- Tells a robot's controller that the wrist stands at its reference angle. An absolute encoder does the measuring; this is only a cross-check.
- Sits on the upper face of a turning steel flange, 160 mm across, with a neck 84 mm across in its middle.
- The flange has one M6 thread, 66 mm from the axis.
- An inductive switch, 12 mm across with a range of 4 mm, looks down from above at 92 mm from the axis. Its face is 5 mm above the flange's upper face.
- The flange itself must not trip the switch.
- No load but its own weight; up to 150 deg/s; damp air.
- 20 a year.

The switch looks past the flange's rim, between radii 86 and 98 mm, while the flange ends at 80. A small tongue that sticks out over the rim is therefore the only steel it sees.

The tongue is laser-cut from 2 mm S235, which puts its top 3 mm under the switch, inside the 4 mm range. It runs from 56 to 100 mm from the axis: clear of the neck by 14 mm, and 2 mm past the switch's outer edge. At 18 mm wide it covers the switch with 3 mm at each side. That spans about 11 degrees, which is enough for a cross-check.

One 6.6 mm hole takes the screw. The corners have a 3 mm radius for the fitter's hands. Zinc plating keeps the damp off and adds almost nothing to the thickness.

The part in build123d (millimetres):

```python
"""Home flag."""

from build123d import *

CLEAR = {4: 4.5, 5: 5.5, 6: 6.6, 8: 9, 10: 11, 12: 13.5, 16: 17.5, 20: 22}
BELOW = (Align.CENTER, Align.CENTER, Align.MAX)


def both(size, middle=0):
    return (middle - size, middle + size)


WRIST_SWITCH_R = 92
FLAG_X, FLAG_W, FLAG_T = 66, 18, 2


def holes(places, d, depth, skip=0):
    """Drills into the open part: from each place, against its z, after skipping some way."""
    with Locations(*[place * Pos(0, 0, -skip) for place in places]):
        Cylinder(d / 2, depth, align=BELOW, mode=Mode.SUBTRACT)


def block(xs, ys, zs, mode=Mode.ADD):
    """A box between the given limits."""
    with Locations((min(xs), min(ys), min(zs))):
        Box(*(abs(b - a) for a, b in (xs, ys, zs)), align=Align.MIN, mode=mode)


with BuildPart() as flag:
    block((-WRIST_SWITCH_R - 8, 10 - FLAG_X), both(FLAG_W / 2), (0, FLAG_T))
    fillet(flag.edges().filter_by(Axis.Z), 3)
    holes([Pos(-FLAG_X, 0, FLAG_T)], CLEAR[6], FLAG_T)

result = flag.part
```
